A cover keeps rain, salt spray and sun off the flight electronics on top of a rescue quadcopter, and must let satellite signals through. It rests on the heads of four M3 blind nuts, 88 mm from the centre on nose, tail and both sides; taking the heads' tops as zero, the hub plate lies at −1 mm with a foam gasket on it, 1.5 mm thick and 154 to 164 mm in diameter, which the cover must squeeze. Inside, a satellite receiver 50 mm across reaches 70 mm high on the centre line and a deck's corners reach 63 mm out at a height of 31 mm; it comes off for service, and 50 are made a year.

Signals rule out metal, and 50 a year won't pay for an injection mould. Polycarbonate sheet, vacuum-formed over one raised tool and trimmed on a router, is tough and cheap to tool.

A near half-sphere covers the tall middle and the wide deck alike. Its outer radius is 75 mm, about a centre 4 mm above the rim's underside. The 2 mm sheet thins to 1.2 mm, so the inside radius is 73.8 mm. That leaves at least 3 mm at the receiver's upper edge and 5 mm at the deck's corners. Below the sphere the wall leans 4°, to come off the tool, and runs into the rim with a 4 mm inside radius.

The flat rim is 164 mm across, as wide as the gasket. Resting on the nut heads, it squeezes the foam from 1.5 to 1 mm, and no further however tight the screws. Four tabs, 18 mm wide, carry the screw holes outside the gasket, so they can't leak into the dome.

CAD program (build123d, mm):

```python
"""Dome."""

import math
from build123d import *

M3_CLEAR = 3.4
SIDE_ANGLES = (-180, -90, 0, 90)  # of the screws: right side, nose, left side, tail
PLATE_D = 200
DOME_R, DOME_RISE, DOME_DRAFT, DOME_FILLET = 75, 4, 4, 4  # DOME_RISE: the sphere's centre over the rim
DOME_T = 1.2  # what a 2 mm sheet thins to
DOME_RIM_D, DOME_SCREW_R, DOME_TAB_W = 164, 88, 18


def circles(places, d, mode=Mode.SUBTRACT):
    """Round holes, or with Mode.ADD discs, in the open sketch."""
    with Locations(*places):
        Circle(d / 2, mode=mode)


def blend(sketch, radius):
    """Rounds every sharp corner of a sketch's outline."""
    rim = sketch.faces()[0].outer_wire()
    sharp = []
    for corner in rim.vertices():
        a, b = (e.tangent_at(0 if (e @ 0 - Vector(corner)).length < 1e-5 else 1) for e in rim.edges() if e.distance_to(corner) < 1e-5)
        if abs(a.dot(b)) < 0.999:
            sharp.append(corner)
    fillet(sharp, radius)


def turned(angle, x, y):
    a = math.radians(angle)
    return x * math.cos(a) - y * math.sin(a), x * math.sin(a) + y * math.cos(a)


DOME_SCREWS = [turned(a, DOME_SCREW_R, 0) for a in SIDE_ANGLES]


def dome_section(skin, reach):
    """Half the section through the dome's inner face, or through a face that lies skin above it, out to reach."""
    radius, base = DOME_R - DOME_T + skin, -DOME_FILLET
    x, z = turned(DOME_DRAFT, radius, 0)
    crown, shoulder = (0, DOME_RISE + radius), (x, DOME_RISE + z)
    foot = (x + (shoulder[1] - skin) * math.tan(math.radians(DOME_DRAFT)), skin)
    with BuildSketch(Plane.XZ) as section:
        with BuildLine():
            RadiusArc(crown, shoulder, radius)
            Polyline(shoulder, foot, (reach, skin), (reach, base), (0, base), crown)
        make_face()
        fillet(section.vertices().filter_by(lambda v: abs(v.Y - skin) < 1e-6 and v.X < reach - 1), DOME_FILLET - skin)
    return section.sketch


def dome_outline():
    with BuildSketch() as outline:
        Circle(DOME_RIM_D / 2)
        for angle in (0, 90):
            SlotCenterToCenter(2 * DOME_SCREW_R, DOME_TAB_W, rotation=angle)
        blend(outline, DOME_FILLET)
        circles(DOME_SCREWS, M3_CLEAR)
    return outline.sketch


outside, inside, outline = dome_section(DOME_T, PLATE_D / 2), dome_section(0, PLATE_D / 2), dome_outline()
with BuildPart() as dome:
    revolve(outside, Axis.Z)
    revolve(inside, Axis.Z, mode=Mode.SUBTRACT)
    extrude(outline, amount=2 * DOME_R, both=True, mode=Mode.INTERSECT)

result = dome.part
```
